Design the motor pinion for the interchange axis of a welding positioner, 150 a year. It drives a 100-tooth wheel at 5:1: module 2.5, 20° pressure angle, centres 150 mm apart, wheel flanks at 300 HB with the teeth thinned by 0.1 mm. The mesh needs about 0.2 mm of backlash. Datum is the shoulder of the motor shaft. From there the shaft is 22 mm in diameter for 35 mm, with a 6 × 6 × 20 mm key whose middle is at 18 mm; the key stands 2.5 mm out of the shaft. The wheel's teeth lie from 3 to 35 mm. A 28 mm washer, pulled by a screw in the shaft's end, clamps the pinion against the shoulder. Torque is 16 N m continuous and 32 N m at peak, reversing, at up to 3200 rpm in grease.

The ratio and centres call for 20 teeth on a 50 mm pitch circle. The pinion is 36 mm long: it covers the wheel's whole face, and stands 1 mm past the shaft's end so that the washer clamps the pinion and not the shaft.

It is turned from 42CrMo4 bar already heat-treated to 300 HB. The bore is ground, and the teeth are finish-hobbed on that bore. With no quench afterwards, nothing distorts them. At peak, 32 / 0.025 = 1280 N acts on the teeth, about 50 MPa at their roots. Flank pressure at 16 N m is estimated at 410 MPa, against 750 allowed.

The teeth are thinned by 0.1 mm, which with the wheel's own makes the 0.2 mm of backlash. The keyway is 2.8 mm deep, 0.3 mm over the key, and leaves 7.7 mm of metal up to the tooth roots.

The model, in CadQuery:

```python
"""Main pinion: z = 0 is its free end, under the washer, and the motor shaft's shoulder lies at z = 36."""

import math
import cadquery as cq

LEAD_IN = 0.5  # chamfer on bores, pilots and shaft ends


def polar(r, degrees):
    return r * math.cos(math.radians(degrees)), r * math.sin(math.radians(degrees))


PRESSURE_ANGLE, THINNING = 20, 0.04  # in modules, off each gear's teeth: the backlash takes up the play of pilots and dowels, and a warm gear's growth
MAIN_PINION = (2.5, 20, 36)


def tip_d(gear):
    return gear[0] * (gear[1] + 2)


NOSE_D = 22  # shaft end
KEY = (6, 20, 3.5, 2.8)  # DIN 6885: width, length, depth in the shaft, depth in the hub


def tooth_gaps(gear):
    """The involute gaps of a spur gear, with a tooth on +x."""
    module, teeth, width = gear
    pitch, angle = module * teeth / 2, math.radians(PRESSURE_ANGLE)
    base, root, tip = pitch * math.cos(angle), pitch - 1.25 * module, pitch + 1.2 * module
    start = max(base, root)

    def flank(r, side):
        roll = math.acos(min(base / r, 1))
        half = (math.pi / 2 + THINNING) * module / (2 * pitch) - (math.tan(angle) - angle) + math.tan(roll) - roll
        return polar(r, side * math.degrees(half))

    radii = [start + (tip - start) * (k / 6) ** 1.5 for k in range(7)]
    lower, upper = ([flank(r, side) for r in radii] for side in (-1, 1))

    gap = cq.Workplane("XY").moveTo(*flank(root, -1))
    if root < start:
        gap = gap.lineTo(*lower[0])
    gap = gap.spline(lower[1:], includeCurrent=True).lineTo(*upper[-1]).spline(upper[-2::-1], includeCurrent=True)
    if root < start:
        gap = gap.lineTo(*flank(root, 1))
    gap = gap.threePointArc((root, 0), flank(root, -1)).close().extrude(width).val()

    return cq.Workplane("XY").polarArray(0, 180 / teeth, 360, teeth).eachpoint(lambda loc: gap.moved(loc))


width = MAIN_PINION[2]

blank = (
    cq.Workplane("XY")
    .circle(tip_d(MAIN_PINION) / 2)
    .circle(NOSE_D / 2)
    .extrude(width)
    .edges("%CIRCLE")
    .chamfer(LEAD_IN)
)

# keyway, DIN 6885
keyway = cq.Workplane("XY").box(NOSE_D / 2 + KEY[3], KEY[0], width, centered=(False, True, False))

result = blank.cut(tooth_gaps(MAIN_PINION)).cut(keyway)
```
